- Catches drips from four syrup nozzles in a drinks kiosk and leads them to a drain.
- Datum: the drain hole in the steel deck, 12.5 mm across; the deck is 1.5 mm thick.
- Nozzles: 282 mm above the deck, on a 26 mm circle whose centre is 22 mm to the right of the drain.
- Drain fitting: M12, 12 mm of thread, with a flange 20 mm across and 1.5 mm thick, the sealing ring under it included. It goes in from above, and a nut under the deck clamps everything.
- Room: a sealed joint in the deck runs 43 mm in front of the drain.
- It should hold 40 mL in case the drain is slow, and leave no puddle.
- Sticky syrup, hot water and cleaner every day.
- Yearly need: 120.

The farthest drips fall 32.5 mm from the drain, and the deck's joint allows 43 mm. A round pan of 84 mm, centred on the drain, suits both: inside its 3 mm wall it is 78 mm wide.

Being round, it is turned from acetal bar in two chuckings. At 120 a year no mould is worth making, and acetal stands hot water and cleaner.

The floor falls 4 mm from the wall to the middle, about 8°, so that syrup runs off. There a seat 21 mm across and 1.5 mm deep sinks the fitting's flange level with the floor; a flange standing proud would keep a ring of syrup behind it. Under the flange 2.5 mm remain, and with the deck the fitting clamps 4 mm of its 12 mm thread.

The rim is 18 mm high, which gives about 55 mL.

The part in CadQuery (millimetres):

```python
"""Drain pan."""

import cadquery as cq

PAN = (84, 18, 2.5)


def make_drain_pan():
    d, rim, floor = PAN
    # the floor falls to the fitting, whose flange lies sunk in it
    return (
        cq.Workplane("XZ")
        .polyline([
            (12.5 / 2, 0),
            (d / 2, 0),
            (d / 2, rim),
            (d / 2 - 3, rim),
            (d / 2 - 3, 8),
            (21 / 2, floor + 1.5),
            (21 / 2, floor),
            (12.5 / 2, floor),
        ])
        .close()
        .revolve(360, (0, 0, 0), (0, 1, 0))
        .faces(">Z").edges().chamfer(0.5)
        .faces("<Z").edges(cq.selectors.RadiusNthSelector(-1)).chamfer(0.5)
    )


result = make_drain_pan()
```
